A drone's electronics lie under a round lid, and rain and crop spray must stay out. The lid is a flat disc 252 mm across over a 226 mm opening in a flat metal deck, held by six M3 screws equally spaced on a 119.5 mm radius from the centre. Their nuts, pressed into the deck, are open to the electronics below. Battery straps pass through slots in the lid and run across its underside in grooves 1.5 mm deep, which drain at the lid's rim through channels 4 mm wide, so water does get through the lid itself. Two packs weighing 40 N together stand on top. The lid comes off for service and goes back with the same seal. We need 300 seals a year.

Water comes through the lid's strap slots as well as under its rim, so a ring round the opening isn't enough. The seal is a whole disc, 252 mm across. The straps and their water stay above it, and the grooves lead the water out at the rim.

I use 1 mm closed-cell EPDM sponge of a soft grade, which stands weather and water and is soft enough for the screws to squeeze by about 0.2 mm: at some 0.03 MPa the seat's 9700 mm² take 290 N, or 49 N a screw. Solid EPDM would take at least 0.4 MPa, or 3.9 kN, and the lid would bow up between the screws instead. An M3 screw tightened as usual pulls over 1 kN and would crush the sponge round it, so each is turned only 0.4 turn past first touch, which is 0.2 mm at its pitch of 0.5 mm, and thread lock holds it there. The sheet is self-adhesive and stays on the lid when it is lifted.

The deck offers a seat 13 mm wide. The six 3.4 mm screw holes lie in its middle, with 4.8 mm of rubber on either side, so each hole is sealed from both the opening and the rim. Water that gets past a screw's head is stopped by thread lock in the nut, which is renewed each time the lid comes off.

The lid's drain channels cross the seat in four places, and there nothing would press a plain sponge over a width of 4 mm, so it could leak from the rim. The sheet therefore has a backing of 0.25 mm polyester film between sponge and adhesive, which bridges the channels and presses the sponge below them: at 0.03 MPa it bends by 0.02 mm at most over the 4 mm, a tenth of the squeeze. With the film the seal is 1.25 mm thick. It lifts the lid by 0.25 mm, which the lid's screws have to spare. A steel-rule die cuts disc and holes in one stroke.

CAD program (CadQuery, mm):

```python
"""Hatch seal."""

import math
import cadquery as cq

ARM_ANGLES = [60 * k for k in range(6)]
M3_CLEAR = 3.4
HATCH_D = 252
HATCH_SCREW_R = 119.5
SPONGE_T, FILM_T = 1, 0.25  # the film is on the lid's side and bridges its drain channels
SEAL_T = SPONGE_T + FILM_T


def polar(r, angle, across=0):
    c, s = math.cos(math.radians(angle)), math.sin(math.radians(angle))
    return (r * c - across * s, r * s + across * c)


HATCH_SCREWS = [polar(HATCH_SCREW_R, a) for a in ARM_ANGLES]

seal = (
    cq.Workplane("XY")
    .circle(HATCH_D / 2)
    .extrude(SEAL_T)
    .faces(">Z")
    .workplane(origin=(0, 0, SEAL_T))
    .pushPoints(HATCH_SCREWS)
    .hole(M3_CLEAR)
)

result = seal
```
